- Carries a litter bin behind the mast of a beach robot. Someone with wet gloves takes the bin out many times a day, without tools.
- Bin: 76 mm fore and aft, 110 wide, 158 high; 2 kg when full.
- Two mast posts, 140 mm between centres, have M5 slots in their rear faces. The bin's middle must hang 76 mm behind those faces, midway between the posts.
- A chute ends 9 mm above the bin's rim, so the bin cannot be lifted straight out.
- On the left there is free space to 200 mm from the middle; nothing else is in the way.
- The robot tilts up to 15° and rocks over stones.
- Sand and rain must not stop the bin from sliding.
- Two cradles a year.

With only 9 mm above the rim, the bin has to leave sideways. I make the cradle a tray that runs on to 175 mm left of the middle. A kerb 5 mm high keeps the bin under the chute. Lifted by 6 mm it clears both kerb and chute, slides 111 mm to the left, and is then free to rise. An end wall stops it there.

The tray leaves the bin 1.5 mm at front and back, which makes 79 mm between front lip and rear wall. A gap of 0.5 mm is less than a coarse grain of sand, which can wedge the bin. The rear wall is 48 mm high and takes the bin's lean on a slope. The front lip stands 10 mm above the floor. On a closed floor, sand and water can lie 5 mm deep under the bin, which lifts it level with the kerb, and 10 mm deep in the trough between the ribs, where sand wiped over the lip lands. So the floor has 12 mm holes, one in each corner under the bin and one at each end of the trough. Water runs off, and sand can be wiped out through them. Left of the kerb, both leave by a 5 mm gap between lip and end wall.

A back plate meets the posts, with M5 holes 58 mm above the base. Two ribs join plate and tray. The full bin's 20 N at 76 mm pull on the screws with 20 × 76 / 58 = 26 N together, which 4 mm walls carry easily.

Tray, kerb, ribs and plate come out as one piece of sintered PA12, with no joints to collect sand.

CAD program (CadQuery, mm):

```python
"""Bin cradle. The bin is lifted over a kerb and slides out sideways from under the chute. The origin lies on the mast's rear face."""

import cadquery as cq

P = 20
CLEAR = {3: 3.4, 4: 4.5, 5: 5.5, 6: 6.6, 8: 9}
CROSS_X = (300, 470, 640)
MAST_X = CROSS_X[2]
MAST_Y = 70
BIN = (76, 110, 158)
BIN_X = 726
CRADLE_Y = (-175, 60)
CRADLE_H = 48
CRADLE_T = 4
CRADLE_SCREW_Z = 58
KERB = 5
SAND_GAP = 1.5  # at the bin's front and back, more than a coarse grain
DRAIN_D = 12
DRAIN_IN = 6.5  # from the walls to a drain's middle
CRADLE_END_R = 12


def span(pair):
    return pair[1] - pair[0]


def middle(pair):
    return (pair[0] + pair[1]) / 2


def block(xs, ys, zs):
    return cq.Workplane("XY", origin=(middle(xs), middle(ys), middle(zs))).box(span(xs), span(ys), span(zs))


front, rear = [BIN_X - MAST_X - P / 2 + k * (BIN[0] / 2 + SAND_GAP) for k in (-1, 1)]
t, half = CRADLE_T, MAST_Y + P / 2
cradle = (
    block((front - t, rear + t), (CRADLE_Y[0], half), (0, CRADLE_H))
    .faces("<Y").edges("|X").fillet(CRADLE_END_R)
    .cut(block((front - 2 * t, rear), (CRADLE_Y[0] + t + 3, CRADLE_Y[1]), (t, CRADLE_H)))
    .cut(block((front - 2 * t, rear), (CRADLE_Y[1] + t, half), (t, CRADLE_H)))
    .union(block((front - t, front), (CRADLE_Y[0] + CRADLE_END_R, half), (0, t + 2 * KERB)))
    .union(block((front, rear), (-BIN[1] / 2 - 1 - t, -BIN[1] / 2 - 1), (0, t + KERB)))
    .union(block((0, front), (-half, half), (0, t)))
    .union(block((0, t), (-half, half), (0, CRADLE_SCREW_Z + 9)))
)
for y in (-BIN[1] / 2 + 2, CRADLE_Y[1] + t):  # ribs, which brace the tray against the back plate
    rib = (
        cq.Workplane("XZ", origin=(0, y, 0))
        .polyline([(0, 0), (front, 0), (front, 14), (0, CRADLE_H)])
        .close()
        .extrude(t)
    )
    cradle = cradle.union(rib)

screws = [(k * MAST_Y, CRADLE_SCREW_Z) for k in (-1, 1)]
cradle = cradle.cut(cq.Workplane("YZ").pushPoints(screws).circle(CLEAR[5] / 2).extrude(t))
under_bin = [(x, y) for x in (front + DRAIN_IN, rear - DRAIN_IN) for y in (DRAIN_IN - BIN[1] / 2 - 1, CRADLE_Y[1] - DRAIN_IN)]
trough = [(front / 2, y) for y in (DRAIN_IN - BIN[1] / 2 + 2, CRADLE_Y[1] - DRAIN_IN)]  # between the ribs
cradle = cradle.cut(cq.Workplane("XY").pushPoints(under_bin + trough).circle(DRAIN_D / 2).extrude(t))

result = cradle
```
